In a two-finger gripper, this arm carries the finger that has no motor. A driven arm turns it 1:1 through teeth, in the opposite sense.

Measured from its own pivot, with x towards the finger:

- Own pivot: a 4.15 mm journal, 2.3 mm high, standing on a 9 mm collar. An 8.5 mm nylon washer above it is set by a lock nut and must bear on the arm, not on the journal.
- Finger pivot at x = 35 mm: 4.15 mm journal between faces 2.7 mm apart.
- Driving gear: module 1.25, 20° pressure angle, 20-tooth pitch circle, axis 25 mm away. Seen from above, it lies 77° to 160° clockwise from x. A tooth gap must be centred at 90°. The pair needs 0.2 mm backlash.
- Tooth force up to 80 N; pull along the arm up to 245 N.
- The pivots run open in a dusty room. Yearly need: 1,000.

At 2.5 mm thick the arm stands 0.2 mm above its journal, so the washer meets the arm and the lock nut can set the end play. The same thickness leaves 0.2 mm between the faces at the finger pivot.

I mill it from 6061-T6 sheet. Both 4.2 mm pivots, the teeth and the outline come from one set-up, which keeps the teeth true to the pivot. The holes run directly on the journals with 0.05 mm clearance, so no bearing has to be bought or fitted. Left bare, though, they would miss the dusty room: at 245 N the journal presses on the hole with 24 MPa, and grit between soft aluminium and steel would soon wear it wide. So I have the arm hard anodised, 25 µm thick, with all drawn sizes holding after the coating. Half of that thickness grows outward and closes each hole by 0.025 mm, so the pivots are reamed to 4.225 mm first. The journals are greased at assembly, and wiped and greased afresh as dust gathers.

Eight teeth from 63° to 189° cover the swing and leave a gap at 90°. The hub behind them is a plain disc at root diameter.

The lever narrows from 11 mm at the pivot axis to 7.5 mm at the eye. Beside that hole, 3.3 × 2.5 mm of metal carries 245 N at 30 MPa, so the lever needs no more width.

CAD program (build123d, mm):

```python
"""Idler gear arm, 6061-T6, hard anodised 0.025 mm thick. All sizes hold after the coating, and the journals are greased."""

from math import acos, atan2, cos, degrees, pi, radians, sin, tan
from build123d import *

MODULE = 1.25
WHEEL_TEETH = 20
PITCH_R = MODULE * WHEEL_TEETH / 2  # each gear axis stands so far from the middle
CRANK = 35  # pivot to pivot
PIVOT_D = 4.2  # for the 4.15 mm journals; reamed to 4.225 before anodising
ARM_T = 2.5
PRESSURE_ANGLE = 20
BACKLASH = 0.2  # of the pair
TIP_R, ROOT_R = PITCH_R + MODULE, PITCH_R - 1.25 * MODULE
INVOLUTE_R = PITCH_R * cos(radians(PRESSURE_ANGLE))
ROOT_FILLET = 0.55
SECTOR_TEETH = 8
TOOTH_STEP = 360 / WHEEL_TEETH
DRIVE_FIRST = -3 * TOOTH_STEP  # from the lever to the first tooth
IDLER_FIRST = DRIVE_FIRST - TOOTH_STEP / 2  # half a pitch on, so that the fingers stand alike
LEVER_ROOT, LEVER_END = 5.5, 3.75  # half widths, at the axis and at the eye
LEVER_BLEND = 2


def polar(r, angle):
    return r * cos(radians(angle)), r * sin(radians(angle))


def nearest(sketch, *points):
    return [sketch.vertices().sort_by_distance((*p, 0))[0] for p in points]


def flank(r):
    """The point of a tooth's involute flank at radius r; the tooth lies along x."""
    involute = lambda a: tan(a) - a
    half = (pi * MODULE - BACKLASH) / 4 / PITCH_R + involute(radians(PRESSURE_ANGLE)) - involute(acos(min(INVOLUTE_R / r, 1)))
    return polar(r, degrees(half))


TOOTH_FOOT = degrees(atan2(flank(ROOT_R)[1], flank(ROOT_R)[0]))  # half the angle that a tooth stands on


def tooth():
    with BuildSketch() as sketch:
        with BuildLine():
            Line((0, 0), flank(INVOLUTE_R))
            ThreePointArc(flank(INVOLUTE_R), flank((2 * INVOLUTE_R + PITCH_R) / 3), flank(PITCH_R))
            ThreePointArc(flank(PITCH_R), flank((PITCH_R + TIP_R) / 2), flank(TIP_R))
            mirror(about=Plane.XZ)
            x, y = flank(TIP_R)
            ThreePointArc((x, y), (TIP_R, 0), (x, -y))
        make_face()
    return sketch.sketch


def tooth_angles(first):
    return [first - k * TOOTH_STEP for k in range(SECTOR_TEETH)]


def arm_blank():
    """Hub and lever of both gear arms; the lever lies along x."""
    normal = degrees(acos((LEVER_ROOT - LEVER_END) / CRANK))
    (x0, y0), (x1, y1) = polar(LEVER_ROOT, normal), polar(LEVER_END, normal)
    with BuildSketch() as sketch:
        with BuildLine():
            Polyline((CRANK + x1, y1), (x0, y0), (x0, -y0), (CRANK + x1, -y1))
            ThreePointArc((CRANK + x1, -y1), (CRANK + LEVER_END, 0), (CRANK + x1, y1))
        make_face()
        Circle(ROOT_R)
        fillet(nearest(sketch, (ROOT_R, LEVER_ROOT), (ROOT_R, -LEVER_ROOT)), LEVER_BLEND)
    return sketch.sketch


def arm_outline(first):
    blank, one = arm_blank(), tooth()
    with BuildSketch() as sketch:
        add(blank)
        for angle in tooth_angles(first):
            add(one, rotation=angle)
        fillet(nearest(sketch, *[polar(ROOT_R, a + k * TOOTH_FOOT) for a in tooth_angles(first) for k in (-1, 1)]), ROOT_FILLET)
    return sketch.sketch


outline = arm_outline(IDLER_FIRST)
with BuildPart() as arm:
    extrude(outline, amount=ARM_T, dir=(0, 0, 1))
    with Locations((0, 0), (CRANK, 0)):
        Hole(PIVOT_D / 2)

result = arm.part
```
